The finger guard of a 60 mm fan consists of four wire rings carried by two of these parts, one on each side of the axis: 100,000 a year. Heights in mm from the fan's inlet face.
- Each part is held by two push rivets, in neighbouring holes of a 50 mm square centred on the axis. Rivet shank 4.2, head 7.2.
- The rivets grip 1.6 above the face.
- The rings have centre-line radii of 8.5, 14.5, 20.5 and 26.5 and are of 1.6 wire. Their tops are at 4.0, and they are resistance-welded to this part from below.
- Together with its twin, the part must keep a 12 mm test finger out of the middle, inside the smallest ring.
- It should block little air. Dry indoor air at 35 °C.

One bent wire can do it all: two eyes, two arms and the cover for the middle. I use 1.6 mm mild steel, which matches the rivets' grip and welds well to the rings, and plate it after welding.

The arms run along the square's diagonals and meet in a V with a 6 mm bend, 2.5 mm from the axis. Two legs, point to point, leave no opening as wide as 6 mm inside the smallest ring.

Each arm stays straight to a radius of 26.7 mm, so all four rings cross it on one level. Then it steps down 4 mm through two 60° bends to the fan's face.

The eyes are 4.8 mm inside, for the 4.2 mm rivet, and 8 mm outside, so the head rests on the wire. They turn through 300° and stay open, so a bending machine forms the whole leg from about 100 mm of wire.

CAD program (CadQuery, mm):

```python
"""Guard leg. z is the fan's axis, pointing out of the inlet; z = 0 is the wire's centre line at the eyes, 0.8 above the fan's inlet face."""

from math import acos, cos, degrees, radians, sin, sqrt
import cadquery as cq

fan_pitch = 50
wire_d = 1.6
wire_bend = 1.6
leg_rise, leg_jog, leg_vee, eye_r, eye_angle = 4, 60, 6, 3.2, 300


def leg_moves():
    """Half a leg, from the point of its V to the end of an eye: ("FEED", length), ("TURN", angle), ("BEND", angle, radius)."""
    jog = radians(leg_jog)
    slope = (leg_rise - 2 * wire_bend * (1 - cos(jog))) / sin(jog)
    neck = sqrt((eye_r + wire_bend) ** 2 - wire_bend ** 2)
    run = fan_pitch / sqrt(2) - neck - 2 * wire_bend * sin(jog) - slope * cos(jog) - leg_vee
    return [("BEND", 45, leg_vee), ("FEED", run), ("TURN", 90), ("BEND", leg_jog, wire_bend), ("FEED", slope), ("TURN", 180), ("BEND", leg_jog, wire_bend),
            ("TURN", 90), ("BEND", degrees(acos(wire_bend / (eye_r + wire_bend))), wire_bend), ("TURN", 180), *[("BEND", eye_angle / 2, eye_r)] * 2]


def leg_path():
    """That half's centre line."""
    at, heading, toward = cq.Vector(leg_vee * (sqrt(2) - 1), 0, leg_rise), cq.Vector(0, 1, 0), cq.Vector(1, 0, 0)
    edges = []
    for word, size, *radius in leg_moves():
        if word == "TURN":
            a = radians(size)
            toward = toward * cos(a) + heading.cross(toward) * sin(a)
        elif word == "FEED":
            end = at + heading * size
            edges.append(cq.Edge.makeLine(at, end))
            at = end
        else:
            a, r = radians(size), radius[0]
            centre = at + toward * r
            middle, end = [centre + (heading * sin(t) - toward * cos(t)) * r for t in (a / 2, a)]
            edges.append(cq.Edge.makeThreePointArc(at, middle, end))
            at = end
            heading, toward = heading * cos(a) + toward * sin(a), toward * cos(a) - heading * sin(a)
    return cq.Workplane(obj=cq.Wire.assembleEdges(edges))


path = leg_path()
result = (
    cq.Workplane("XZ", origin=(leg_vee * (sqrt(2) - 1), 0, leg_rise))
    .circle(wire_d / 2)
    .sweep(path, transition="transformed")
    .mirror("XZ", union=True)
)
```
